- Closes the spring end of a brake adjuster's barrel, and sets the spring's preload to 1.66 kN within 2%.
- Datum: the barrel's end face on its axis; depths inward.
- Barrel: 39 mm counterbore, 2.8 mm deep; thread M36 x 1.5 to depth 14; 34.5 mm bore to 17; then a 29.5 mm pocket.
- Spring: 29 mm outside, 17.4 mm inside. Its end belongs at depth 2.0, but may need 0.55 mm of adjustment.
- The load rises to 2.1 kN when the spring is pressed 0.7 mm further.
- The barrel may grow by no more than a few millimetres for the cap and its drive.
- The setting must hold for life, in vibration and salt water.
- Quantity: 100,000 a year.

Preload is set by depth, so this cap must not bottom. Its 38.95 mm flange centres it in the counterbore, with 0.8 mm of free room underneath. The spring gains about 0.6 kN per mm, and the thread moves 1.5 mm a turn, so 2% of preload is about 13 degrees of turn.

To save length, the 10 mm hexagon socket, 6 mm deep, reaches into a 17 mm spigot, which also centres the spring. A floor of 2.5 mm remains under it.

The skirt surrounds the spring with 0.25 mm of clearance. At the thread relief its wall is 2.15 mm, where 2.1 kN gives about 10 MPa.

The cup and socket are cold formed in 23MnB4, then threaded and zinc plated. Once the cap is set, a 2.5 mm hole is drilled through its flange into both threads, and a drive rivet locks it at whatever angle it has reached. The cap is screwed in with thread sealant, which keeps salt water out of the barrel.

The part in CadQuery (millimetres):

```python
"""Spring cap. z = 0 is its outer face, nominally 0.5 mm outside the barrel's end face; z runs into the barrel."""

from math import cos, radians, sin
import cadquery as cq

PLAY = 0.05
POCKET_D = 29.5
FLANGE_SEAT = 39
FLANGE_H = 2.5
SOCKET = 10
CAP_D = 36
CAP_H = 12.5
CAP_FLOOR = 2.5
SOCKET_H = 6
RIVET_R = 17.4
RIVET_ANGLE = 200
RIVET_D = 2.5
RIVET_HOLE = 6.5
SPIGOT_R = 8.5
FLANGE_D = FLANGE_SEAT - PLAY


def polar(r, angle):
    return r * cos(radians(angle)), r * sin(radians(angle))


RIVET_AT = polar(RIVET_R, -RIVET_ANGLE)


def turned(profile, at=(0, 0)):
    """Revolves a list of (radius, height) about the z axis of a place."""
    return (
        cq.Workplane("XZ", origin=(*at, 0))
        .polyline(profile)
        .close()
        .revolve(360, (0, 0, 0), (0, 1, 0))
    )


def drilled(d, depth):
    return [(0, 0), (d / 2, 0), (d / 2, depth), (0, depth + 0.3 * d)]


CAP_RELIEF = CAP_D / 2 - 1.1
CAP_OUTSIDE = [(FLANGE_D / 2 - 0.4, 0), (FLANGE_D / 2, 0.4), (FLANGE_D / 2, FLANGE_H), (CAP_RELIEF, FLANGE_H), (CAP_RELIEF, FLANGE_H + 2.5),
               (CAP_D / 2, FLANGE_H + 2.5), (CAP_D / 2, CAP_H - 1), (CAP_D / 2 - 1, CAP_H)]
SPRING_CAP = [(0, 0), *CAP_OUTSIDE, (POCKET_D / 2, CAP_H), (POCKET_D / 2, CAP_FLOOR), (SPIGOT_R, CAP_FLOOR), (SPIGOT_R - 0.2, CAP_FLOOR + SOCKET_H), (0, CAP_FLOOR + SOCKET_H)]

socket = cq.Workplane("XY").polygon(6, SOCKET / cos(radians(30))).extrude(SOCKET_H)

cap = (
    turned(SPRING_CAP)
    .cut(socket)
    .cut(turned(drilled(RIVET_D, RIVET_HOLE), RIVET_AT))
)

result = cap
```
